A worm gear case in a robot's wrist is open on its output side. This part closes it and holds the outer bearing of the hollow output shaft. Heights are from the wheel's mid-plane.

- Case: bore 53.5 mm, end face at 17 mm, outside diameter 68 mm. It can be tapped, except over the worm: the worm's 26 mm bore crosses the case 33 mm from the wheel's axis, toward -y, and comes within 4 mm of the end face.
- Wheel and its hub reach up to 7 mm and turn.
- Bearing 25 × 37 × 7 mm, its inner ring from 8 to 15 mm.
- Shaft seal 30 × 37 × 4 mm, outside the bearing.
- A collar on the shaft starts at 20.5 mm, and the next link sweeps past at 22 mm.
- The bearing takes about 1,050 N across the shaft at the joint's 40 N m peak.
- Rain outside, grease inside.
- Build rate: 30 a year, one each.

There are only 3 mm between the case's face and the 20 mm height where the collar's clearance begins, so the flange is 3 mm thick. Its four M3 screws are countersunk, and the passing link can't touch them.

The bearing must be concentric with the case. A spigot 53.46 mm in diameter and 4 mm deep locates the cover in the bore and takes the 1,050 N, so the screws carry none of it. The pressure in the bearing's seat is 1,050/(37 × 7) = 4 MPa, which leaves 6061-T6 with plenty in hand.

The hub reaches in to 8 mm, 1 mm clear of the wheel. Bearing and seal share a 37 mm bore, parted by a lip 1 mm thick that stops both.

Bare faces wouldn't seal the flange against the case, and the spigot has 0.04 mm of play, so rain could creep in and grease out. The case's end face therefore gets a thin coat of flange sealant, round the screw holes too, before the cover is screwed down. Both faces are wiped free of grease first, and the coat is renewed whenever the cover has been off.

All working surfaces are round, so it is turned and bored from both sides, then drilled and countersunk. Anodising suits the wet side.

CAD program (CadQuery, mm):

```python
"""Wrist cover."""

import math
import cadquery as cq

CASE_HALF = 17
COVER_ANGLES = (30, 150, 210, 330)
COVER_TOP = 20
WHEEL_D = 52.5
DRUM_D = 68
CLEAR = {2: 2.4, 2.5: 2.9, 3: 3.4, 4: 4.5, 5: 5.5, 6: 6.6}  # ISO 273 medium


def polar(radius, degrees):
    return radius * math.cos(math.radians(degrees)), radius * math.sin(math.radians(degrees))


def countersink(body, at, spots, size):
    """Clearance holes for ISO 10642 heads."""
    return body.copyWorkplane(cq.Workplane("XY", origin=(0, 0, at))).pushPoints(spots).cskHole(CLEAR[size], 2 * 1.12 * size, 90)


WHEEL_CHAMBER = WHEEL_D + 1
COVER_SCREWS = [polar((WHEEL_CHAMBER + 5.5) / 2, a) for a in COVER_ANGLES]
COVER_HUB = [
    (18.5 + 0.3, COVER_TOP), (18.5, COVER_TOP - 0.3), (18.5, 16), (16.5, 16), (16.5, 15),
    (18.5, 15), (18.5, 8 + 0.3), (18.5 + 0.3, 8), (22, 8),
]  # the seats of lip seal and bearing


def make_wrist_cover():
    """It is screwed to the case's end face on flange sealant."""
    spigot, r = WHEEL_CHAMBER / 2 - 0.02, DRUM_D / 2
    section = COVER_HUB + [
        (22, 13), (spigot - 0.5, 13), (spigot, 13 + 0.5), (spigot, CASE_HALF),
        (r, CASE_HALF), (r, COVER_TOP - 0.3), (r - 0.3, COVER_TOP),
    ]
    cover = cq.Workplane("XZ").polyline(section).close().revolve(360, (0, 0, 0), (0, 1, 0))
    return countersink(cover, COVER_TOP, COVER_SCREWS, 3)


result = make_wrist_cover()
```
